- Water tank of a cleaning robot, which is also the lid of the dust box below. The owner must see the level. 60,000 a year.
- Datum: body centre, floor z = 0; mm.
- Holds 250 ml. A PC lid, 190 x 96.5 with 12 mm corners, y −22 to 74.5, meets it at z 72.2; the lid's recesses take 40 ml.
- Dust box: its seal, squeezed, ends at z 53, within x ±74. Each side has a barb, y 28 to 40, out to x ±75.2, with a flat underside at z 38. A nook below z 36, y 25 to 43, gives a fingertip room behind whatever holds there.
- It lifts the box: 5 N.
- Well: free to x ±76.8 for y 23 to 45, down to z 12.
- Outlet valve for an 8 mm hole at (83, 28).
- Magnet 6 x 3 at (−83, 32.5), under the floor.

Clear PC shows the water, welds to the lid and bends without cracking, which the latches need.

The tray fills the lid's outline. With 1.8 mm walls it is 186 x 93 x 17.4 mm inside, or 300 ml; less 40 for the lid's recesses, that leaves about 260. Its flat floor at z 53 presses on the dust box's seal.

One tab, 20 mm wide and 27 mm long, hangs on each side, outside the seal. A window in it drops over the box's barb and catches by 0.8 mm. The tab ends at z 26, well below the nook's top, so a fingertip can draw it out by 2 mm. I estimate 6 N for that. The weakest place is beside the window, where about 7 mm of width is left: 6 N x 13 mm gives some 24 MPa, under half of PC's yield stress.

The two windows need a slide each; all else lies along the pull.

The part in CadQuery (millimetres):

```python
"""Tank. It holds 250 ml. A fingertip in the box's nook draws either tab out by 2 mm, at 6 N, and the tank lifts off."""

import cadquery as cq

DRAFT = 1
RIB_DRAFT = 0.6

BIN_TOP = 53
BIN_WALL = 1.8
TANK = (-95, 95, -22, 74.5)
TANK_TOP = 74
BIN_MIDDLE, TAB_X, TAB_HALF, TAB_TIP, TAB_Z, BARB_HALF = 34, 74.25, 10, 26, 38, 6  # the tank's tab on each side, and its catch
WATER_X = 83
SPIGOT_Y = 28
SENSOR_AT = (-83, 16)
MAGNET_AT = (SENSOR_AT[0], SENSOR_AT[1] + 16.5)  # the robot senses it by a reed switch below: it sits over the switch's rear blade, clear of the dead spot at the middle


def tub(inset, bottom):
    """The tank's outline, moved in by the inset, from the rim down to the bottom. It tapers on the way."""
    x0, x1, y0, y1 = TANK
    rim = TANK_TOP - BIN_WALL
    outline = cq.Sketch().rect(x1 - x0 - 2 * inset, y1 - y0 - 2 * inset).vertices().fillet(12 - inset)
    return (
        cq.Workplane("XY", origin=((x0 + x1) / 2, (y0 + y1) / 2, rim))
        .placeSketch(outline)
        .extrude(bottom - rim, taper=DRAFT)
    )


tank = tub(0, BIN_TOP).cut(tub(BIN_WALL, BIN_TOP + BIN_WALL))

# The floor is the dust box's lid, with a tab on each side outside the seal
tabs = (
    cq.Workplane("XY", origin=(0, BIN_MIDDLE, BIN_TOP))
    .pushPoints([(TAB_X + 1.9 / 2, 0), (-TAB_X - 1.9 / 2, 0)])
    .rect(1.9, 2 * TAB_HALF)
    .extrude(TAB_TIP - BIN_TOP, taper=RIB_DRAFT)
)
magnet_ring = (
    cq.Workplane("XY", origin=(*MAGNET_AT, BIN_TOP))
    .circle(8.6 / 2)
    .circle(6.1 / 2)
    .extrude(-2.5)
)
water_hole = cq.Workplane("XY", origin=(WATER_X, SPIGOT_Y, BIN_TOP - 1)).circle(8 / 2).extrude(4)

# One cut along x opens the windows in both tabs
tab_windows = (
    cq.Workplane("YZ")
    .center(BIN_MIDDLE, TAB_Z + (3 - 0.02) / 2)
    .rect(2 * (BARB_HALF + 0.25), 3 + 0.02)
    .extrude(TAB_X + 3, both=True)
)

result = tank.union(tabs).union(magnet_ring).cut(water_hole).cut(tab_windows)
```
